This race keeps a caster's fork from tipping off its stem: it holds up the lower row of balls, 15 of 3.5 mm on a 9.4 mm radius. Measure from the shoulder on the stem that it is clamped against. The ball centres are 0.37 mm above the shoulder when they touch the fork's crown, and the bearing needs 0.3 mm of play beneath them. A 7 mm tail passes through and is riveted to a 10 mm head underneath. At 12 mm from the axis the crown's underside is about 0.8 mm above the shoulder, and it turns. The balls must stay in even if wear brings the play to 1.3 mm. The pull is about 160 N on one side; the wheel below, 50 mm across, has its axle 22 mm off the axis and 30 mm down. Yearly need: 250,000.

The pull is modest, but it comes through a few small balls, so the track has to be hard. Pressed 1.5 mm DC01 steel, case hardened and zinc plated, does that.

The centre is a flat with a 7.2 mm hole, clamped between shoulder and rivet head. From there the sheet bends down and round under the balls, reaching 50 degrees round them on the inside.

The outside decides whether the balls can escape. After 30 degrees of track the rim carries on straight, rising at that angle, and is trimmed along the axis to 23.9 mm across. Its edge then stands 1.2 mm from the crown. With another 1 mm of play the gap is still about 2.2 mm, well under a 3.5 mm ball.

The seat's height puts the 0.3 mm of play under the row, so hard riveting can't load the balls.

The part in CadQuery (millimetres):

```python
"""Lower cap. Its rim rises past the balls to shut them in, and is trimmed along the axis.

Z points up the stem's axis from the ground, so the shoulder that the flat is clamped against is at z = 55.4.
"""

from math import cos, radians, sin, tan
import cadquery as cq

CROWN_Z = 57.5
SHEET = 1.5
BALL_D = 3.5
UPPER_R = 13
STEP_ANGLE = 46
CAP_T, CAP_BEND, CAP_LIP = 1.5, 3, 0.8
SWIVEL_PLAY = 0.3  # under the lower row, so that riveting can't jam the bearing
LOWER_DISH = 50
LOWER_WRAP = 30
TRACK = BALL_D / 2 + 0.02
UPPER_Z = CROWN_Z + TRACK
LOWER_R = UPPER_R - (2 * TRACK + SHEET) * sin(radians(STEP_ANGLE))
LOWER_Z = UPPER_Z - (2 * TRACK + SHEET) * cos(radians(STEP_ANGLE))
TAIL_D = 7
PIN_PLAY = 0.2


def around(centre, radius, angle):
    """A point of the profile, at an angle from straight below the centre."""
    a = radians(angle)
    return centre[0] + radius * sin(a), centre[1] - radius * cos(a)


def rim_point(start, rim):
    """Where the straight lip that leaves the track at start meets the rim."""
    return rim, start[1] + (rim - start[0]) * tan(radians(LOWER_WRAP))


hole = TAIL_D + PIN_PLAY
lip = CAP_LIP
rim = LOWER_R + TRACK + lip

ball = (LOWER_R, LOWER_Z - SWIVEL_PLAY)
bend = around(ball, TRACK + CAP_BEND, -LOWER_DISH)
under = TRACK + CAP_T  # radius of the track's underside
bend_in = CAP_BEND - CAP_T
track_end = around(ball, TRACK, LOWER_WRAP)
under_end = around(ball, under, LOWER_WRAP)

result = (
    cq.Workplane("XZ")
    .moveTo(hole / 2, bend[1] + CAP_BEND)
    .lineTo(bend[0], bend[1] + CAP_BEND)
    .threePointArc(
        around(bend, CAP_BEND, 180 - LOWER_DISH / 2),
        around(ball, TRACK, -LOWER_DISH),
    )
    .threePointArc(around(ball, TRACK, 0), track_end)
    .lineTo(*rim_point(track_end, rim))
    .lineTo(*rim_point(under_end, rim))
    .lineTo(*under_end)
    .threePointArc(around(ball, under, 0), around(ball, under, -LOWER_DISH))
    .threePointArc(
        around(bend, bend_in, 180 - LOWER_DISH / 2),
        (bend[0], bend[1] + bend_in),
    )
    .lineTo(hole / 2, bend[1] + bend_in)
    .close()
    .revolve(360, (0, 0, 0), (0, 1, 0))
)
```
